Two removable covers, top and bottom, close the box of a rover that drives through dust and spray. Each needs a seal that survives repeated opening.

- The box's opening is 174.2 x 219 mm.
- A ledge runs round it, 3 mm wide and 1.3 mm below the rim on which the cover seats metal to metal.
- All cover screws lie outside the ledge.
- The seal must stay with the cover when it is lifted off.
- Inside the opening, drive parts come within 2.5 mm of the bottom cover, so nothing thicker may reach in there.
- One person fits it by hand.
- Two per rover, 300 a year.

With the cover seated on metal, the ledge alone sets the squeeze. Foam 2 mm thick in a 1.3 mm gap is compressed by 35%, however hard the screws are tightened. It also stays below the drive parts where it is free.

I choose closed-cell foam with an adhesive back, which sticks to the cover and comes away with it. It is laser-cut from sheet as one closed frame, so there is no joint to leak.

The outside is 179.6 × 224.4 mm, 0.3 mm short of the ledge's outer edge all round, so that it drops in without catching. A strip only as wide as the ledge would be limp to handle. I make it 4.5 mm wide and let 1.8 mm reach into the opening.

The part in CadQuery (millimetres):

```python
"""Gasket."""

import cadquery as cq

BODY_W = 203.2
BODY_L = 254
COVER_CORNER = 3
END_T, SIDE_T = 17.5, 14.5
LEDGE_W = 3
GASKET_T, GASKET_W, GASKET_PLAY = 2, 4.5, 0.3  # closed-cell foam, squeezed by 35% on the ledge
INNER_X = BODY_W / 2 - SIDE_T

wide, long = (inside + 2 * (LEDGE_W - GASKET_PLAY) for inside in (2 * INNER_X, BODY_L - 2 * END_T))
opening = (
    cq.Workplane("XY")
    .rect(wide - 2 * GASKET_W, long - 2 * GASKET_W)
    .extrude(GASKET_T)
    .edges("|Z")
    .fillet(COVER_CORNER)
)
gasket = (
    cq.Workplane("XY")
    .rect(wide, long)
    .extrude(GASKET_T)
    .edges("|Z")
    .fillet(COVER_CORNER)
    .cut(opening)
)

result = gasket
```
